Inside a camera mount, a sliding cup has to press a 30 mm aluminium ball upward and hold it by friction. The ball's centre is the datum, with heights up.

The cup slides in a bore of 30.15 mm. Two wedges push inward beneath it from opposite sides. Each is 10 mm wide and covers radii from 8 to 13 mm. Their top faces rise outward at 30 degrees and pass through radius 9 mm at height -20.5 when tight. One wedge alone can lift with 1.1 kN.

A return spring, 14 mm outside, stands on the floor at -30.5 and is 12 mm long when fitted. It keeps the cup on the ball while the lock is open.

The grip must be as strong as the lift allows, and the seat must not score the ball. Parts are greased and see some damp. Yearly need: 200.

Brass C360 runs well against anodised aluminium and is softer than the ball's surface, so the cup wears first. It is turned from bar, with outside and seat cut in one chucking so that they are concentric.

For grip, only the steep rim of the seat bears. A 23 mm relief clears the middle and leaves a ring from 11.5 to 13.7 mm radius. There the surface pushes at about 57 degrees to the axis, so the force on the ball is 1 / cos 57 = 1.8 times the lift.

Below, a 30 degree cone from radius 9 to 15 mm matches the wedges. One wedge bears on about 4 x 10 mm, or 28 MPa at 1.1 kN. The 30 mm outside guides the cup over 11 mm of height, with 0.15 mm of play in the bore.

A pocket 14.5 mm wide and 2 mm deep centres the spring. An 11 mm hole goes through the middle.

CAD program (CadQuery, mm):

```python
"""Cup. Lifted against the ball by the two wedges.

z = 0 is the cup's underside, 20.5 mm below the ball's centre.
BALL_Z and CUP_Z count from a level 37.5 mm below that centre.
"""

from math import radians, tan
import cadquery as cq

BALL_D = 30
BALL_Z = 37.5
CUP_H, CUP_Z, CUP_CONE, CUP_HOLE, CUP_POCKET, CUP_DEPTH, CUP_RELIEF, CUP_FLOOR = 14.5, 17, 6, 11, 14.5, 2, 23, 5
WEDGE = 30
RAMP = tan(radians(WEDGE))

cup = (
    cq.Workplane("XZ")
    .polyline([(0, 0), (BALL_D / 2 - CUP_CONE, 0), (BALL_D / 2, CUP_CONE * RAMP), (BALL_D / 2, CUP_H), (0, CUP_H)])
    .close()
    .revolve(360, (0, 0, 0), (0, 1, 0))
)
relief = cq.Workplane("XY", origin=(0, 0, CUP_FLOOR)).circle(CUP_RELIEF / 2).extrude(CUP_H)
cup = cup.cut(relief)  # only the steep rim of the seat bears
cup = cup.cut(cq.Workplane("XY", origin=(0, 0, BALL_Z - CUP_Z)).sphere(BALL_D / 2))
cup = cup.cut(cq.Workplane("XY").circle(CUP_HOLE / 2).extrude(CUP_H))
cup = cup.cut(cq.Workplane("XY").circle(CUP_POCKET / 2).extrude(CUP_DEPTH))

result = cup
```
